This is the insulating body of a 1,000 V rail terminal; 2,000,000 a year. x runs from the rail's centre line, y from one broad side, z from 6.7 mm below the rail's face.

- Pitch 9.9 mm; the next body covers y = 0.
- Snaps on and off a TH 35 rail, lips 1 mm thick.
- Holds a bar 32.1 x 5.7 x 2 mm, 6.4 mm across mid-length, underside z 26, centre y 4.6.
- At x ±12, guides clamps 7.8 x 8.6 mm. They reach from z 14.8 (tails) to 30.65 and rise 5.55 mm.
- Keeps a screw captive above each: rim 6.1 mm, top z 38.95; 5.5 mm blade.
- Admits a 5.3 mm wire at each end.
- Jumper from above, 7.55 mm wide.
- Marker notches 3.15 mm apart.
- End-plate sockets: 2 mm, x ±23.05, z 15.9.
- Live metal to rail: 8 mm through air, 14 mm along surfaces.
- Flame class V-0; walls from 0.6 mm.

The clamps take 8.6 of the 9.9 mm, so two walls would leave almost no play. I put a 0.9 mm wall at the back and leave y = 0 open for the neighbour to cover. That also suits an injection mould parted at the back face: the pockets draw toward the open side with 0.5 degree of draft, and slides form the screw bores and wire funnels.

PA6 V0 meets the flame class and is springy enough for moulded latches. The bar passes two fingers whose barbs then overlap it by 0.3 mm. The barbs undercut the mould's draw by 0.25 mm, and their square backs would tear rather than ride off the steel. Two hooked fingers in the box over the rail undercut it by 0.23 mm. Lifters under all four must drop clear of them as the body is ejected. In each screw bore a flat stands 0.3 mm over the rim, so the screw drags before it can leave.

Each foot hangs on two webs, 0.6 mm at the waist and flared at the ends to spread the bending. Its hook reaches about 1 mm behind the rail's lip. The chamber floor slopes down under the tails, and the deck below them stands between live metal and the rail.

CAD program (build123d, mm):

```python
"""Housing."""

from build123d import *

THICK, HEIGHT, BACK_WALL, DRAFT = 9.9, 46.5, 0.9, 0.5
DEEP = THICK - BACK_WALL
CLAMP_X, AXIS_Y = 12, 4.6
BAR_Z = 26
BAR_T = 2
TONGUE_W = 5.7
BAR_TOP, BAR_PLAY = BAR_Z + BAR_T, 0.1
SHANK_L = 10.5
RIM_D = 6.1
RIM_H = 0.45
RIM_TOP = SHANK_L + RIM_H
STRIP = 1.2
LAP_GAP = 0.2
YOKE_Z = 20
ROOF = BAR_TOP + BAR_PLAY / 2 - YOKE_Z
LID = ROOF + STRIP + LAP_GAP
RAIL_Z = 6.7
RAIL_SLOT = 1.4
RECESS_X = 17.2
HOOK_X = 16.45
HOOK_RAKE = 0.4  # the hook falls toward its web to lengthen it, as the mould fills no thinner one
HOOK_Z = RAIL_Z - RAIL_SLOT
WEB_TOP, LEDGE_Z, UNDER_Z, ROOT_Z, DECK_Z, STOP_Z = 12.3, 12.25, 12.4, 12.6, 12.95, 8.75
FLARE_R = 6  # each web is 0.6 thick at its waist and flares to 0.9 at both ends, so that it bends with even strain
LEDGE_X, BEAD_R, FOOT_PAD_R = 26, 0.75, 0.6
NOSE = [(15.7, ROOT_Z), (15.7, WEB_TOP), (17.6, WEB_TOP, 0.5), (17.8, 10.9, FLARE_R), (17.55, 6.1, FLARE_R), (RECESS_X, HOOK_Z - HOOK_RAKE, 0.4),
        (HOOK_X, HOOK_Z, 0.15), (HOOK_X, 3.1, 5), (18.2, -0.15, 1.2)]
INNER_WEB = [(19.7, 5.7, 0.5), (20.1, WEB_TOP, 0.5), (18.55, WEB_TOP, 0.5), (18.4, 10.8, FLARE_R), (18.2, 6.7, FLARE_R), (18.2, 4.3, 0.6)]
NOSE_CORE = [(17.35, 3.7, 0.5), (17.7, 2.3, 3), (18.7, 0.7, 0.5)]
WIDE_FOOT = dict(
    side=-1,
    contour=NOSE + [(31.2, 2.3, 2), (31.2, 5.5, 0.8), (30.2, 5.5, 0.5), (28.8, 4.6, 1), (28.1, 3.25, 0.2), (26.5, 3.35, 0.6), (26.7, 5.4, FLARE_R),
                    (27.85, 10.1, FLARE_R), (28.4, 11.2, 0.5), (30.2, 11.2), (31.2, 11.7), (31.2, ROOT_Z)],
    window=INNER_WEB + [(25.5, 3.35, 0.5), (26.1, 5.5, FLARE_R), (27.2, 10, FLARE_R), (27.4, 11.2, 0.5), (25.35, 11.2, 0.4), (24.3, 8.3, 8), (22.5, 5, 0.4)],
    stop_core=[(21.1, 11.5, 0.4), (24.3, 11.5, 0.5), (22.4, 6.7, 0.4), (21.3, 6.7, 0.2), (21.5, 7.5, 0.5), (21.1, 8.1)],
    nose_core=NOSE_CORE + [(24, 1.95, 0.3), (24, 2.8, 0.3)],
    lip_wall=[(27.1, 3.3), (28.1, 5.4, 0.4), (30.4, 5.4), (30.4, 3.3)],
    pads=[(21.8, 3.2), (20, 1)], stop_x=25.2, stop_depth=THICK, bead_x=31.1,
)
NARROW_FOOT = dict(
    side=1,
    contour=NOSE + [(27.6, 2, 1.5), (27.6, 5, 0.7), (26.4, 5, 0.4), (26, 3.5, 0.2), (24.15, 3.8, 0.4), (24.35, 5.6, FLARE_R),
                    (25.35, 10, FLARE_R), (25.9, 11.7, 0.5), (27.3, 11.7), (27.3, ROOT_Z)],
    window=INNER_WEB + [(23.15, 3.85, 0.5), (23.7, 5.6, FLARE_R), (24.7, 10, FLARE_R), (25.05, WEB_TOP, 0.5), (23.3, WEB_TOP, 0.5), (22.5, 5.1, 0.6)],
    stop_core=[(20.9, 11.9, 0.6), (22.4, 11.9, 0.6), (21.8, 6.3, 0.4), (20.9, 6.3, 0.4)],
    nose_core=NOSE_CORE + [(23.4, 2, 0.5), (23.4, 3.1, 0.5)],
    lip_wall=[(25.1, 3.3), (25.5, 4.9, 0.3), (26.9, 4.9), (26.9, 3.3)],
    pads=[(20.6, 3.45), (20, 1)], stop_x=23.6, stop_depth=DEEP, bead_x=27.3,
)
RELIEF_DEPTH = 0.9
RELIEF = [(14.6, 13.6), (14.6, 12.45), (13, 12.45), (13, STOP_Z), (16.2, STOP_Z), (16.2, -1), (33, -1), (33, LEDGE_Z), (24.4, LEDGE_Z, 0.6), (24.4, 13.6)]
STOP_TIP = [(19.5, STOP_Z), (19.5, 5.1), (22.7, 4.6)]
TOWER_X, CHANNEL_X, PARTITION_Z, THROAT_X, TUBE_Z, TUBE_D = 5.1, 4.45, 38.9, 16.9, 39.1, 7.8
END_CENTRE, END_R = (38.3, 26.7), 15.6
WIRE_STOP_IN, WIRE_STOP_OUT, GUIDE_X, SLOPE_X, BLOCK_X, BAND_Z = 4.7, 5.75, 16.25, 8.7, 19.65, 38
SEAT_Z = BAR_Z - BAR_PLAY / 2
PAD_X = 16.2  # a pad over each throat locates the bar's end and guides the yoke
FLOOR_FOOT_X = 14.7
SOFFIT = 57.85  # x + z along the shoulder's underside
BODY = [(14.2, 7.05), (14.5, RAIL_Z), (16.1, RAIL_Z, 0.4), (16.1, UNDER_Z), (27.45, UNDER_Z), (27.45, 13.9), (28.35, 14.5, 0.5), (27.6, 15.6),
        (25.6, 35.4), (26.3, 36.6, 0.4), (25.65, 37.35, 0.25), (25.25, 36.95), (16.35, 45.85), (16.85, 46, 0.15), (16.4, HEIGHT, 0.3),
        (TOWER_X, HEIGHT, 0.7), (TOWER_X, TUBE_Z), (7.9, 39.6), (7.9, 38.35, 0.4), (CHANNEL_X, 34.9, 1.5), (CHANNEL_X, 27)]
SHELF = [(5.9, 45.6, 0.5), (5.9, 40.1, 0.4), (9.5, 40.6, 0.35), (9.5, 39.8, 0.35), (SLOPE_X, 39.7), (SLOPE_X, 38.5)]
TOWER_POCKETS = [
    (SHELF + [(CLAMP_X, 36), (SOFFIT - 36, 36), (14.8, SOFFIT - 14.8), (14.8, 45.6, 0.5)], 1.5),
    (SHELF + [(CLAMP_X, 38.5), (CLAMP_X, 45.6)], 2.1),
]
CHAMBER = [(WIRE_STOP_IN, 17.8, 0.4), (WIRE_STOP_IN, SEAT_Z), (WIRE_STOP_OUT, SEAT_Z), (WIRE_STOP_OUT, 17.85, 0.4), (7.6, 17.85),
           (FLOOR_FOOT_X, DECK_Z), (25.6, DECK_Z, 0.7), (25.6, 14.45, 0.7), (24, 14.45), (21.7, 16.5), (21.7, 17.9, 0.4), (THROAT_X, 19.1),
           (THROAT_X, BAR_Z), (PAD_X, BAR_Z), (PAD_X, BAR_TOP), (18, BAR_TOP), (BLOCK_X, 29.5),
           (BLOCK_X, BAND_Z, 2), (GUIDE_X, BAND_Z), (GUIDE_X, 37.2, 0.2), (15.75, 37.2, 0.2),
           (15.35, 38.1), (15.35, TUBE_Z), (SLOPE_X, TUBE_Z), (SLOPE_X, 38, 0.5), (5.3, 34.6), (5.3, BAR_TOP + BAR_PLAY)]
SHOULDER_POCKETS = [
    ([(GUIDE_X, 37.5), (SOFFIT - 37.5, 37.5), (GUIDE_X, SOFFIT - GUIDE_X, 0.5)], 3.2),
    ([(18, BAR_TOP), (22.62, 32.2), (23.5, SOFFIT - 23.5, 0.4), (SOFFIT - BAND_Z, BAND_Z), (18, BAND_Z)], 6.4),
    ([(GUIDE_X, 38.8, 0.3), (SOFFIT - 38.8, 38.8, 0.4), (GUIDE_X, SOFFIT - GUIDE_X, 0.5)], DEEP),
]
BOX_FLOOR = 8.05
BOX = [(1, 8.3), (1, BOX_FLOOR), (7.4, BOX_FLOOR), (8.25, 8.7, 0.9), (9.1, BOX_FLOOR), (15.3, BOX_FLOOR, 0.4), (15.3, 12.05, 0.3), (FLOOR_FOOT_X - 0.4, 12.05), (7.3, 16.8)]
TRACK, TRACK_DEPTH = [(7.75, 18), (PAD_X - 0.1, 18), (PAD_X - 0.1, 37.1), (7.75, 37.1)], 0.2
SNAP_ROOM = 0.3  # between the bar and the barbs, so that they always click in
BARB_Y, HEEL_Y = AXIS_Y - TONGUE_W / 2 - SNAP_ROOM, AXIS_Y + TONGUE_W / 2 + BAR_PLAY
RIBS = [([(-5.2, BAR_Z), (5.2, BAR_Z), (5.2, PARTITION_Z), (-5.2, PARTITION_Z)], DEEP),
        ([(TOWER_X, 35.1), (8.3, 38.2), (8.3, 40), (TOWER_X, 40)], 6.2),
        ([(5, 31.8), (7.7, 31.8), (7.7, 37.5), (5, 34.8)], 6.2),
        ([(6.8, 17.4), (7.7, 17.4), (7.7, 28.3), (6.8, 28.3)], HEEL_Y),
        ([(7.4, 7.6), (9.1, 7.6), (9.1, 14), (7.4, 14)], 7.2)]
EJECTOR_PADS = [(5.6, 31.95, 1.05), (8.2, 16.5, 0.75), (20.8, 15.8, 0.8)]
EJECTOR_MARKS = [pad[:2] for pad in EJECTOR_PADS] + [(15.3, 7.4), (25.6, 15.9), (18.2, 43.05), (20.4, 40.85), (22.65, 38.6)]
MARK_R, MARK_DEPTH = 0.5, 0.05
SOCKET, SOCKET_D, SOCKET_MOUTH, SOCKET_DEPTH, SOCKET_BOSS_R = (23.05, 15.9), 2, 2.4, 2.2, 2.05
BOSS_Z, BOSS_D, BOSS_BORE = 16.35, 5.6, 3.6
SET_BACK = 1.5
BOSS_RELIEF = [(WIRE_STOP_IN, 13), (WIRE_STOP_IN, 20)]
SLOPE_RELIEF = [(5, 34), (9.3, 38.2), (SLOPE_X, 39.7), (5, 39)]
SLOPE_BLEND = [(5.3, 0), (5.8, SET_BACK, 1), (CLAMP_X, SET_BACK), (CLAMP_X, 0)]  # x, y
GATE_Z, DOME_R, DOME_H = 11.4, 9.5, 0.95
BAR_LEAD_IN = [(0, 24.7), (1.7, BAR_Z), (1.7, BAR_TOP + 0.1), (0, 28.95)]  # y, z
YOKE_LEAD_IN = [(PAD_X - 0.2, 0), (THROAT_X + 0.3, 0), (PAD_X - 0.2, 0.9)]  # x, y
FINGER_X, BOX_FINGER_X, BARB = (6.1, 7.6), (7.5, 9), 0.3
BARB_Z, FINGER_Z = BAR_TOP - BARB, BAR_TOP - BAR_PLAY / 2  # the fingers hold the bar down on its seats
FINGERS = [(*FINGER_X, [(0.1, BAR_TOP + 0.1), (BARB_Y - 0.6, BARB_Z), (BARB_Y, BARB_Z), (BARB_Y, FINGER_Z), (HEEL_Y, FINGER_Z), (HEEL_Y, BAR_TOP - 0.7),
                        (THICK, BAR_TOP - 0.8), (THICK, 29.9), (0.6, 28.85)]),
           (*BOX_FINGER_X, [(0.1, 13.5), (0.9, 13, 0.8), (2.2, 13.28), (THICK, 13), (THICK, 14.7), (0.1, 14.4)])]
NOTCH = [(0.95, 0.3), (0.55, -0.95), (1, -1.4, 0.3), (1, -2, 0.3)]
FIRST_NOTCH, NOTCH_PITCH, NOTCHES, NOTCH_DEPTH, SHOULDER_ANGLE = (17.55, 44.65), 3.15, 4, 5.5, 45
BORE_D, MOUTH_D = 6.15, 6.3
GRIP, RUN_OUT = 0.3, YOKE_Z + LID + STRIP - BAR_TOP
GRIP_Y, GRIP_TOP = RIM_D / 2 - GRIP, BAR_TOP + RIM_TOP + RUN_OUT + 2
RETAINER = [(TUBE_D / 2, TUBE_Z - 1), (GRIP_Y, TUBE_Z - 1), (GRIP_Y + 0.05, GRIP_TOP), (TUBE_D / 2, HEIGHT)]
TOWER_SLOT = [(1.2, TUBE_Z - 0.2), (1.25, 43.6), (1.7, 44.5), (1.75, HEIGHT + 1)]
TOWER_CORE = [(5.9, 39.8, 0.4), (9, 39.8, 0.4), (9, 45.6, 0.4), (5.9, 45.6, 0.4)]
SHOULDER_CORE = [(15, 45.6, 0.4), (15, 44.1, 0.4), (20.5, 38.6), (20.5, 29, 0.4), (22.9, 32.3), (24.7, 36.3, 0.4), (15.6, 45.6)]
TOWER_CORE_Y, SOCKET_CORE_Y = 7.4, 4  # floors of the coring from the back
FUNNEL = [(16, 1.6, 7.6, 20.7, 26.3), (19.3, 1.55, 7.65, 20.3, 26.35), (20.8, 0.8, 9.1, 19.5, 28.3), (26, 0.6, 9.3, 17.7, 35)]
FUNNEL_FACET = [(22.6, 4.5, 18.9), (17, 2.2, 20.6), (19.8, 4.5, 20.9)]
CUT = Mode.SUBTRACT


def outline(corners):
    """A face through corners (u, v), or (u, v, radius) where they are round."""
    face = Face(Wire.make_polygon([c[:2] for c in corners]))
    for u, v, radius in (c for c in corners if len(c) == 3):
        face = face.fillet_2d(radius, face.vertices().sort_by_distance((u, v))[:1])
    return face if face.normal_at().Z > 0 else -face


def sided(corners, side):
    return [(side * u, *rest) for u, *rest in corners]


def whole(half):
    return half + sided(half, -1)[::-1]


def pair(corners, sides=(1, -1)):
    return [outline(sided(corners, side)) for side in sides]


def discs(x, z, radius, sides=(1, -1)):
    return [Pos(side * x, z) * Face(Wire.make_circle(radius)) for side in sides]


def both(*solids):
    return [*solids, *(solid.mirror(Plane.YZ) for solid in solids)]


def drafted(faces, start, end):
    """Prisms through the housing's thickness that narrow from y = start to y = end."""
    pull = Vector(0, end - start, 0)
    prisms = [Solid.extrude(Plane.XZ.offset(-start) * face, pull) for face in faces]
    return [p.draft(p.faces().filter_by(Plane.XZ, reverse=True), Plane((0, start, 0), z_dir=pull), DRAFT) for p in prisms]


def funnel():
    """The room of the right wire entry."""
    with BuildPart() as room:
        for x, y0, y1, z0, z1 in FUNNEL:
            with BuildSketch(Plane.YZ.offset(x)):
                add(outline([(y0, z0), (y1, z0), (y1, z1), (y0, z1)]))
        loft(ruled=True)
        for side in (1, -1):
            a, b, c = (Vector(x, AXIS_Y + side * y, z) for x, y, z in FUNNEL_FACET)
            split(bisect_by=Plane(a, z_dir=(c - a).cross(b - a) * side))
    return room.part


def tower_room():
    """The right tower's slot, which ends on the screw tube, and the bore with its flat."""
    low, high = TOWER_SLOT[0][1], TOWER_SLOT[-1][1]
    with BuildPart() as room:
        with BuildSketch(Plane.YZ.offset(CHANNEL_X)), Locations((AXIS_Y, 0)):
            add(outline(whole(TOWER_SLOT)))
        extrude(amount=CLAMP_X - CHANNEL_X)
        with Locations((CLAMP_X, AXIS_Y, (low + high) / 2)):
            Cone((TUBE_D + MOUTH_D - BORE_D) / 2, TUBE_D / 2, high - low, mode=CUT)
            Cone(BORE_D / 2, MOUTH_D / 2, high - low)
        with BuildSketch(Plane.YZ.offset(CLAMP_X)), Locations((AXIS_Y, 0)):
            add(pair(RETAINER, [-1]))
        extrude(amount=BORE_D / 2, both=True, mode=CUT)
    return room.part


def slope_relief():
    """What the right slanted wall's edge loses as it sweeps back from the open side."""
    with BuildPart() as relief:
        with BuildSketch():
            add(outline(SLOPE_BLEND))
        extrude(amount=HEIGHT)
        add(drafted([outline(SLOPE_RELIEF)], 0, AXIS_Y), mode=Mode.INTERSECT)
    return relief.part


def back_coring():
    return drafted(discs(*SOCKET, SOCKET_D / 2), THICK, SOCKET_CORE_Y) + drafted(pair(TOWER_CORE) + pair(SHOULDER_CORE), THICK, TOWER_CORE_Y)


def finger(x0, x1, side_view):
    with BuildPart() as arm:
        with BuildSketch(Plane.YZ.offset(x0)):
            add(outline(side_view))
        extrude(amount=x1 - x0)
        add(drafted([outline([(x0, 0), (x1, 0), (x1, HEIGHT), (x0, HEIGHT)])], THICK, 0), mode=Mode.INTERSECT)
    return arm.part


def foot(side, contour, window, stop_core, nose_core, lip_wall, pads, stop_x, stop_depth, bead_x):
    """A hollow nose with hook and screwdriver lip on two spring webs, the overtravel stop between them, and the ledge above."""
    with BuildPart() as latch:
        add(drafted(pair(contour, [side]), THICK, 0) + drafted(pair(lip_wall, [side]), THICK, DEEP))
        with BuildSketch(mode=Mode.PRIVATE) as hollow:
            add(pair(nose_core, [side]))
            for pad in pads:
                add(discs(*pad, FOOT_PAD_R, [side]), mode=CUT)
        add(drafted(pair(window, [side]), THICK, 0) + drafted(pair(stop_core, [side]), 0, stop_depth) + drafted(hollow.faces(), 0, DEEP), mode=CUT)
        with BuildSketch(Plane.XZ):
            add(pair(RELIEF, [side]))
            add(pair(STOP_TIP + [(stop_x, STOP_Z)], [side]), mode=CUT)
        extrude(amount=-RELIEF_DEPTH, mode=CUT)
        with BuildSketch(mode=Mode.PRIVATE) as ledge:
            add(pair([(LEDGE_X, LEDGE_Z), (bead_x, LEDGE_Z), (bead_x, DECK_Z), (LEDGE_X, DECK_Z)], [side]))
            add(discs(bead_x, DECK_Z - BEAD_R, BEAD_R, [side]))
        add(drafted(ledge.faces(), THICK, 0))
    return latch.part


with BuildPart() as housing:
    # Body with its concave ends
    with BuildSketch(mode=Mode.PRIVATE) as body:
        add(outline(whole(BODY)))
        add(discs(*END_CENTRE, END_R), mode=CUT)
    add(drafted(body.faces(), THICK, 0))
    # Tower windows round the screw tubes
    for corners, depth in TOWER_POCKETS:
        add(drafted(pair(corners), 0, depth), mode=CUT)
    with Locations((0, AXIS_Y, TUBE_Z - 0.2)), GridLocations(2 * CLAMP_X, 0, 2, 1):
        Cylinder(TUBE_D / 2, HEIGHT - TUBE_Z, align=(Align.CENTER, Align.CENTER, Align.MIN))
    # Clamp chambers, the box over the rail and the shoulders' coring
    with BuildSketch(mode=Mode.PRIVATE) as rooms:
        add([outline(whole(CHAMBER)), outline(whole(BOX))])
        for pad in [*EJECTOR_PADS, (*SOCKET, SOCKET_BOSS_R)]:
            add(discs(*pad), mode=CUT)
        add(discs(0, BOSS_Z, BOSS_D / 2, [1]), mode=CUT)
    add(drafted(rooms.faces(), 0, DEEP) + drafted(pair(TRACK), DEEP, DEEP + TRACK_DEPTH), mode=CUT)
    for corners, depth in SHOULDER_POCKETS:
        add(drafted(pair(corners), 0, depth), mode=CUT)
    # Boss, slanted walls and decks stand back from the open side
    add(drafted([outline(whole(BOSS_RELIEF))], 0, SET_BACK) + both(slope_relief()), mode=CUT)
    with BuildSketch(Plane.XZ):
        add(pair(RELIEF))
    extrude(amount=-RELIEF_DEPTH, mode=CUT)
    # Lead-ins for bar and yokes
    with BuildSketch(Plane.YZ):
        add(outline(BAR_LEAD_IN))
    extrude(amount=CLAMP_X, both=True, mode=CUT)
    with BuildSketch(Plane.XY.offset(BAR_Z)):
        add(pair(YOKE_LEAD_IN))
    extrude(amount=BAR_Z - BOSS_Z, both=True, mode=CUT)
    # Ribs, snap fingers, feet, and the dome opposite the gate
    for corners, front in RIBS:
        add(drafted(pair(corners), THICK, front))
    with Locations(Plane.XZ.offset(DOME_H - DEEP - DOME_R) * Pos(0, GATE_Z)):
        dome = Sphere(DOME_R, mode=Mode.PRIVATE).split(Plane.XZ.offset(-DEEP))
    add([dome, *both(*(finger(*sizes) for sizes in FINGERS)), foot(**WIDE_FOOT), foot(**NARROW_FOOT)])
    # Marker notches, funnels, screw bores, the boss's bore and the sockets for an end plate
    with BuildSketch(mode=Mode.PRIVATE) as notches:
        with Locations(Location(FIRST_NOTCH, -SHOULDER_ANGLE)), GridLocations(NOTCH_PITCH, 0, NOTCHES, 1, align=Align.MIN):
            add(outline(whole(NOTCH)))
    add(both(*drafted(notches.faces(), 0, NOTCH_DEPTH), funnel(), tower_room()), mode=CUT)
    add(drafted(discs(0, BOSS_Z, BOSS_BORE / 2, [1]), 0, THICK) + back_coring(), mode=CUT)
    with Locations(Plane.XZ), Locations(*whole([SOCKET])):
        CounterSinkHole(SOCKET_D / 2, SOCKET_MOUTH / 2, SOCKET_DEPTH, 60)
    with BuildSketch(Plane.XZ), Locations(*whole(EJECTOR_MARKS)):
        Circle(MARK_R)
    extrude(amount=-MARK_DEPTH, mode=CUT)

result = housing.part
```
